At the lower end of a pipette, this part holds a disposable tip (7.4 mm bore, taper 0.07 mm per mm, seated 9 mm up, pressed on with 50 N) and joins it airtight, with little trapped air, to a 7 mm piston. From its lower end: the piston's end works between 104.5 and 96 mm; a 7 × 1.5 mm O-ring is closed in by a 17.6 mm wide cover that rests at 110.5 mm with a spigot 9.47 mm wide and 0.7 mm deep; the handle has an M22 × 1 thread above a shoulder at 107.5 mm, inside a 23.5 mm mouth that starts at 91.5 mm. An ejector sleeve slides 6.7 mm down round it, its bore 8.0 mm at 10.5 mm, 9.1 mm at 67.5 mm and 16.2 mm from 90 mm to its top, which rests at 104.5 mm; a key with an 11.2 mm hexagonal eye tightens it to 0.6 N·m below the mouth, and it is steamed at 121 °C. 20,000 a year.

Vapour and steam point to PVDF. It is moulded along its axis, so no parting line crosses the nose or the seal's seat.

The nose is 6.8 mm at its end and widens 0.07 mm per mm. At 9 mm it measures 7.43 mm and wedges in the 7.4 mm tip. The airway is narrowest, 3.6 mm, at 38 mm up, where two cores meet; it widens with draft both ways. Near the end the ring of material is 21.6 mm², so 50 N gives 2.3 MPa.

The cylinder is 7.4 mm and only clears the piston. The seal's recess is 9.67 mm, an 11% squeeze, and with the cover on, the groove is 1.65 mm high.

A 23.1 mm rim seats on the handle's shoulder under an 8 mm thread. The hexagon starts at 84 mm, 10.8 mm across flats. Where the key works it is at most 10.95 mm, so the eye slips on easily.

CAD program (build123d, mm):

```python
"""Tip cone."""

import math
from build123d import *

DRAFT = 0.55  # degrees, on the long faces that a core or a mould half slides along
SLOPE = math.tan(math.radians(DRAFT))
PISTON_D = 7
HANDLE_Z = 91.5
MOUTH_H = 16
CONE_THREAD = 22
NOSE_D, NOSE_TAPER, NOSE_L, NOSE_EDGE = 6.8, 0.07, 13, 0.3
SHAFT_H, HEX_Z, HEX_AF = 70, 84, 10.8  # with its draft it widens to 11.2 at the rim
AIRWAY_D, WAIST_Z, CYLINDER_D, CYLINDER_Z = 3.6, 38, 7.4, 95  # as narrow as its cores allow, for a small air cushion
RIM_D, RIM_T, CUP_D, CUP_H = 23.1, 2.5, 18, 8
SEAL_CORD, SEAL_SQUEEZE = 1.5, 0.11  # O-ring of 60 Shore A in a film of silicone grease: it grips the piston with 6 N and drags about 1 N
GLAND_D = PISTON_D + 2 * SEAL_CORD * (1 - SEAL_SQUEEZE)
GLAND_OUT_D, GLAND_H, GROOVE_H, GLAND_LEAD = 13.5, 3, 1.65, 0.7  # the squeezed ring is 1.6 high, so it can't shuttle
RIM_Z = HANDLE_Z + MOUTH_H
GLAND_Z = RIM_Z + GLAND_H
GROOVE_Z = GLAND_Z - GLAND_LEAD - GROOVE_H


def half_section(*points, plane=Plane.XZ):
    """A section on an upright plane through (across, z) points; a third number rounds that corner."""
    with BuildSketch(plane) as section:
        Polygon(*[point[:2] for point in points], align=None)
        for x, z, radius in (point for point in points if len(point) == 3):
            fillet(section.vertices().sort_by_distance((x, z, 0))[0], radius)
    return section.sketch


nose_r = (NOSE_D + NOSE_L * NOSE_TAPER) / 2
rim, top = RIM_Z - RIM_T, RIM_Z + CUP_H
with BuildPart() as cone:
    # Nose, shaft, rim, threaded cup and gland
    revolve(half_section(
        (0, 0), (NOSE_D / 2, 0), (nose_r, NOSE_L), (nose_r + (SHAFT_H - NOSE_L) * SLOPE, SHAFT_H),
        (HEX_AF / 2 - 0.3, HEX_Z), (HEX_AF / 2 - 0.3, rim), (RIM_D / 2, rim), (RIM_D / 2, RIM_Z), (CONE_THREAD / 2, RIM_Z),
        (CONE_THREAD / 2, top - 0.6), (CONE_THREAD / 2 - 0.6, top), (CUP_D / 2 + CUP_H * SLOPE, top), (CUP_D / 2, RIM_Z, 0.6),
        (GLAND_OUT_D / 2 + 0.1, RIM_Z, 0.6), (GLAND_OUT_D / 2, GLAND_Z), (0, GLAND_Z)), Axis.Z)
    fillet(cone.edges().group_by(Axis.Z)[0], NOSE_EDGE)
    # Hexagon for the spanner
    with BuildSketch(Plane.XY.offset(HEX_Z)):
        RegularPolygon(HEX_AF / 2, 6, major_radius=False)
    extrude(amount=rim - HEX_Z, taper=-DRAFT)
    # Airway, cylinder and seal recess with its lead-in; two cores meet at the waist
    revolve(half_section(
        (0, 0), (AIRWAY_D / 2 + WAIST_Z * SLOPE, 0), (AIRWAY_D / 2, WAIST_Z), (AIRWAY_D / 2 + (HEX_Z - WAIST_Z) * SLOPE, HEX_Z),
        (CYLINDER_D / 2, CYLINDER_Z), (CYLINDER_D / 2 + (GROOVE_Z - CYLINDER_Z) * SLOPE, GROOVE_Z), (GLAND_D / 2, GROOVE_Z),
        (GLAND_D / 2, GLAND_Z - GLAND_LEAD), (GLAND_D / 2 + GLAND_LEAD / 3, GLAND_Z), (0, GLAND_Z)), Axis.Z, mode=Mode.SUBTRACT)

result = cone.part
```
